A spring brake on a vehicle's drive shaft needs a fixed plate to press its disc against, and that plate must also seal the gear case. From the case's face outward: the case has a 44 mm pilot hole, 3.3 mm deep, and three M6 threads on an 82 mm circle. Between them a 55 × 2 mm O-ring lies in a groove in the case's face and needs a plain face to press on. The 15 mm shaft turns at up to 3,320 rpm and takes a 30 × 7 mm lip seal. Its disc hub, 28 mm across, starts 17 mm out. The disc's lining, 48 to 70 mm in diameter, rubs 18 mm out with 390 N and brakes with 8 N m. The magnet is held by three M5 screws on 84 mm, midway between the M6 ones.

Oil that gets past the seal must not reach the lining. One emergency stop makes about 1.4 kJ of heat. 400 are built yearly.

One turned disc of C45, 100 mm across and 18 thick, does three jobs. Its outer face is the friction surface. The disc weighs about 1 kg, so even if it took all 1.4 kJ of a stop it would warm by only some 3 K.

A 43.96 mm spigot, 3 mm long, centres it on the case. The seal's seat is bored from that side, 7 mm deep, and uses the spigot's length. Beyond it a 20 mm bore clears the shaft, and a 4 mm hole leads from this bore down to the rim. A leaking seal then drips outside instead of onto the lining. This works only with the hole at the bottom. The screws would also take the flange turned by 120 degrees either way, with the hole pointing upward, so the fitter must check that it points down before the magnet goes on.

At the friction face a recess of 34 mm, 2 mm deep, clears the disc's hub by 1 mm endwise. The M6 heads are sunk, and their counterbores begin 35.5 mm from the axis, just outside the lining's 35. The M5 threads are blind and lie between them.

CAD program (CadQuery, mm):

```python
"""Brake flange.

z runs along the shaft toward the wheel, from the wheel's middle: the case's face is at -97 and the friction face at -115. y points up.
"""

import math
import cadquery as cq

PITCH = {3: 0.5, 4: 0.7, 5: 0.8, 6: 1, 8: 1.25, 10: 1.5}
CLEARANCE = {3: 3.4, 4: 4.5, 5: 5.5, 6: 6.6, 8: 9}
COUNTERBORE = {4: (7.5, 6), 5: (9.5, 5.5), 6: (11, 6.2), 8: (14, 8.5)}  # diameter, depth
DRILL_POINT = 140
SLIP = 0.04  # comes off a spigot or a shaft that is pushed in by hand


def polar(radius, angle):
    return radius * math.cos(math.radians(angle)), radius * math.sin(math.radians(angle))


def circle_of(radius, count, first=0):
    return [polar(radius, first + 360 * k / count) for k in range(count)]


SHAFT_SEAL_D, SHAFT_SEAL_W = 30, 7
CASE_BOSS = -97
BRAKE_D = 100
BRAKE_TURN, BRAKE_PILOT, BRAKE_PILOT_H = 5, 44, 3
BRAKE_FLANGE_SCREWS = circle_of(41, 3, BRAKE_TURN)
FRICTION_X = -115
BRAKE_SCREW_R = 42
BRAKE_SCREWS = circle_of(BRAKE_SCREW_R, 3, BRAKE_TURN + 60)
BORE_D, RECESS_D, RECESS_H = 20, 34, 2
EDGE = 0.5

pilot_end = CASE_BOSS + BRAKE_PILOT_H
seal_floor = pilot_end - SHAFT_SEAL_W
pilot_r = (BRAKE_PILOT - SLIP) / 2

# The turned body, with its outer edges chamfered
body = (
    cq.Workplane("XZ")
    .polyline([
        (BRAKE_D / 2, FRICTION_X),
        (BRAKE_D / 2, CASE_BOSS),
        (pilot_r, CASE_BOSS),
        (pilot_r, pilot_end),
        (SHAFT_SEAL_D / 2, pilot_end),
        (SHAFT_SEAL_D / 2, seal_floor),
        (BORE_D / 2, seal_floor),
        (BORE_D / 2, FRICTION_X + RECESS_H),
        (RECESS_D / 2, FRICTION_X + RECESS_H),
        (RECESS_D / 2, FRICTION_X),
    ])
    .close()
    .revolve(360, (0, 0, 0), (0, 1, 0))
    .edges("%CIRCLE")
    .filter(lambda e: round(e.Center().z) in (FRICTION_X, pilot_end) or round(2 * e.radius()) in (BORE_D, BRAKE_D))
    .chamfer(EDGE)
)

friction_face = cq.Workplane("XY", origin=(0, 0, FRICTION_X))

# Counterbored screw holes
head_d, head_h = COUNTERBORE[6]
screw_holes = friction_face.pushPoints(BRAKE_FLANGE_SCREWS).circle(CLEARANCE[6] / 2).extrude(CASE_BOSS - FRICTION_X + 0.5)
screw_heads = friction_face.pushPoints(BRAKE_FLANGE_SCREWS).circle(head_d / 2).extrude(head_h)

# Brake threads, each with the drill that goes before the tap
thread_d, thread_depth = 5, 11.5
core_r = (thread_d - PITCH[thread_d]) / 2
core_depth = thread_depth + 2 * PITCH[thread_d]
thread = (
    cq.Workplane("XZ")
    .polyline([
        (0, 0),
        (thread_d / 2, 0),
        (thread_d / 2, thread_depth),
        (core_r, thread_depth),
        (core_r, core_depth),
        (0, core_depth + core_r / math.tan(math.radians(DRILL_POINT / 2))),
    ])
    .close()
    .revolve(360, (0, 0, 0), (0, 1, 0))
)
brake_threads = friction_face.pushPoints(BRAKE_SCREWS).eachpoint(lambda loc: thread.val().moved(loc), True)

# oil that passes the seal runs out before the disc
weep_hole = cq.Workplane("XZ", origin=(0, -9, -105)).circle(4 / 2).extrude(BRAKE_D / 2)

result = body.cut(screw_holes).cut(screw_heads).cut(brake_threads).cut(weep_hole)
```
